Each server fan must show its voltage, current and power where a technician sees them from above.

- Place: the top of the fan's outlet half, on a round plastic wall whose radius falls evenly from 19.9 mm at the flange to 19.65 mm at the outlet edge.
- Free area: 18 mm along the axis, between a flange and the outlet edge, and about 21 mm round the wall, between two corner columns.
- Height: nothing may stand more than 20 mm from the axis, since the fan slides into a close-fitting bay.
- It must stay stuck on the curve from -10 to 70 °C, in moving air, and survive fingers when the fan is lifted out.
- 300,000 a year.

With only 0.1 to 0.35 mm between the wall and the bay's limit, a film label fits and a plate hardly would. I use self-adhesive PET film, 0.1 mm thick. Stuck on 2 mm clear of the flange, it stays within 19.97 mm of the axis. PET stays stable at 70 °C and bends easily to this radius.

The label measures 20 mm round the wall and 12.5 mm along it. That nearly fills the width between the columns, for the largest print, and leaves over 5 mm of spare length for placing it. It is cut flat on a steel-rule die and rolled on. The corners are rounded to 0.5 mm, because sharp ones lift first under fingers and air.

The part in FreeCAD (millimetres):

```python
"""Rating label, as it lies on the wall.

The origin is the middle of its underside. y points away from the fan's axis, which runs along z, LABEL_SEAT_R below.
LABEL_Z is the distance from the flange's far face to the label's middle.
"""

from math import radians, sin, tan
import FreeCAD as App
import Part
from FreeCAD import Vector

DUCT_DRAFT = 0.8
DUCT_SLOPE = tan(radians(DUCT_DRAFT))
REAR_DUCT_R = 19.9
REAR_FLANGE_T = 2
LABEL_W, LABEL_L, LABEL_T, LABEL_R, LABEL_Z = 20, 12.5, 0.1, 0.5, 10.3
LABEL_SEAT_R = REAR_DUCT_R - (LABEL_Z - REAR_FLANGE_T) * DUCT_SLOPE

half = LABEL_W / 2 / (LABEL_SEAT_R + LABEL_T / 2)
width = (2 * LABEL_SEAT_R + LABEL_T) * sin(half)
outline = Part.makeBox(width, LABEL_W, LABEL_L, Vector(-width / 2, -LABEL_W / 2, -LABEL_L / 2))
corners = [e for e in outline.Edges if abs(e.tangentAt(e.FirstParameter).y) > 0.99]
outline = outline.makeFillet(LABEL_R, corners)

base = Vector(0, -LABEL_SEAT_R, -LABEL_L / 2)
ring = Part.makeCylinder(LABEL_SEAT_R + LABEL_T, LABEL_L, base).cut(
    Part.makeCylinder(LABEL_SEAT_R, LABEL_L, base)
)
part = ring.common(outline)

result = part
Part.show(result)
```
